People in gloves open and shut a small vacuum valve with this knob, a few times a day. Heights are from the shoulder of the spindle on which it sits.
- Spindle: a shank 6.96 mm across and 17 mm long, with a flat 2.5 mm from the axis, 8 mm long and centred at 7 mm. The knob must come off for service.
- Below: a lid 56.4 mm across, whose top is 0.9 mm below the shoulder when the valve is shut.
- Room: 70 mm across and 45 mm high.
- Sealing takes 0.41 N m; a strong hand may put on 5 N m.
- The valve is baked at up to 200 °C with the knob on.
- 300 a year, with no money for a mould.

Without a mould, and with a bake to survive, the knob is turned from 6061-T6 bar and anodised. The grip is 60.5 mm across, so sealing takes only about 14 N at the rim. Six flutes, 3.2 mm deep with a 6.35 mm radius, give gloved fingers a hold. They are open at the top, where the cutter comes in, and their edges are rounded to 0.5 mm.

The grip starts 14.3 mm up, on a 34 mm hub. That leaves the hub's side clear for a key to reach an M6 set screw at 7 mm, square to the spindle's flat. At 5 N m the flat pushes back on the screw's tip with over 2 kN, and a 12 mm long screw has 11 mm of thread in the hub to take that.

The 7 mm bore is drilled 21 mm deep, so the shank can't bottom before the hub sits on the shoulder.

CAD program (build123d, mm):

```python
"""Knob."""

from math import radians, tan
from build123d import *

KNOB_H = 33.4
HUB_D, HUB_H = 34, 14.3
GRIP_D, GRIP_H, GRIP_TAPER = 60.5, 17.2, 7.5
CROWN_D, CROWN_R, BEVEL_ANGLE = 51.5, 360, 30
DISH_D, DISH_DEPTH = 28.6, 0.6
FLUTES, FLUTE_R, FLUTE_DEPTH, FLUTE_BLEND, FLUTE_SINK = 6, 6.35, 3.2, 0.5, 19.4
GRIP_TOP = HUB_H + GRIP_H
GRIP_TOP_D = GRIP_D - 2 * GRIP_H * tan(radians(GRIP_TAPER))
CROWN_H = GRIP_TOP + (GRIP_TOP_D - CROWN_D) / 2 * tan(radians(BEVEL_ANGLE))
FLUTE_FOOT = GRIP_D / 2 - FLUTE_DEPTH + FLUTE_R
FLUTE_HEAD = GRIP_TOP_D / 2 - FLUTE_DEPTH + FLUTE_R
FLUTE_SINK_DEPTH = FLUTE_SINK / 2 * tan(radians(BEVEL_ANGLE))
KNOB_BORE, KNOB_BORE_DEPTH, DRILL_POINT = 7, 21, 140
SET_D = 6
SET_H = 7
ON_BASE = (Align.CENTER, Align.CENTER, Align.MIN)


def boss(d, start, end, mode=Mode.ADD):
    """Adds a cylinder on the axis, between two heights."""
    with Locations((0, 0, start)):
        Cylinder(d / 2, end - start, align=ON_BASE, mode=mode)


def bore(d, start, end):
    boss(d, start, end, Mode.SUBTRACT)


def blind_hole(d, depth, mouth=Plane.XY):
    """A hole along the normal of its mouth that ends in the drill's point."""
    point = d / 2 / tan(radians(DRILL_POINT / 2))
    with Locations(mouth):
        bore(d, 0, depth - point)
        with Locations((0, 0, depth - point)):
            Cone(d / 2, 0, point, align=ON_BASE, mode=Mode.SUBTRACT)


reach = GRIP_D / 2 + 1
bevel_foot = CROWN_H - (reach - CROWN_D / 2) * tan(radians(BEVEL_ANGLE))
with BuildPart() as knob:
    with BuildSketch(Plane.XY.offset(HUB_H)):
        Circle(GRIP_D / 2)
    extrude(amount=KNOB_H - HUB_H, taper=GRIP_TAPER)
    with BuildPart(mode=Mode.PRIVATE) as flute:  # leans with the grip
        with BuildSketch(Plane.XY.offset(HUB_H)):
            Circle(FLUTE_R)
        extrude(amount=KNOB_H, dir=Vector(0, 0, 1).rotate(Axis.Y, -GRIP_TAPER))
    with PolarLocations(FLUTE_FOOT, FLUTES):
        add(flute.part, mode=Mode.SUBTRACT)
    fillet([e for e in knob.edges() if e.bounding_box().size.Z > GRIP_H], FLUTE_BLEND)
    with BuildSketch(Plane.XZ):  # bevel, domed crown and dish
        with BuildLine():
            Polyline((DISH_D / 2, KNOB_H), (DISH_D / 2, KNOB_H - DISH_DEPTH), (0, KNOB_H - DISH_DEPTH), (0, 0),
                     (reach, 0), (reach, bevel_foot), (CROWN_D / 2, CROWN_H))
            RadiusArc((DISH_D / 2, KNOB_H), (CROWN_D / 2, CROWN_H), CROWN_R)
        make_face()
    revolve(axis=Axis.Z, mode=Mode.INTERSECT)
    with Locations((0, 0, KNOB_H - FLUTE_SINK_DEPTH)), PolarLocations(FLUTE_HEAD, FLUTES):
        Cone(0, FLUTE_SINK / 2, FLUTE_SINK_DEPTH, align=ON_BASE, mode=Mode.SUBTRACT)
    boss(HUB_D, 0, HUB_H)
    blind_hole(KNOB_BORE, KNOB_BORE_DEPTH)
    with BuildSketch(Plane.YZ), Locations((0, SET_H)):
        Circle(SET_D / 2)
    extrude(amount=HUB_D, mode=Mode.SUBTRACT)

result = knob.part
```
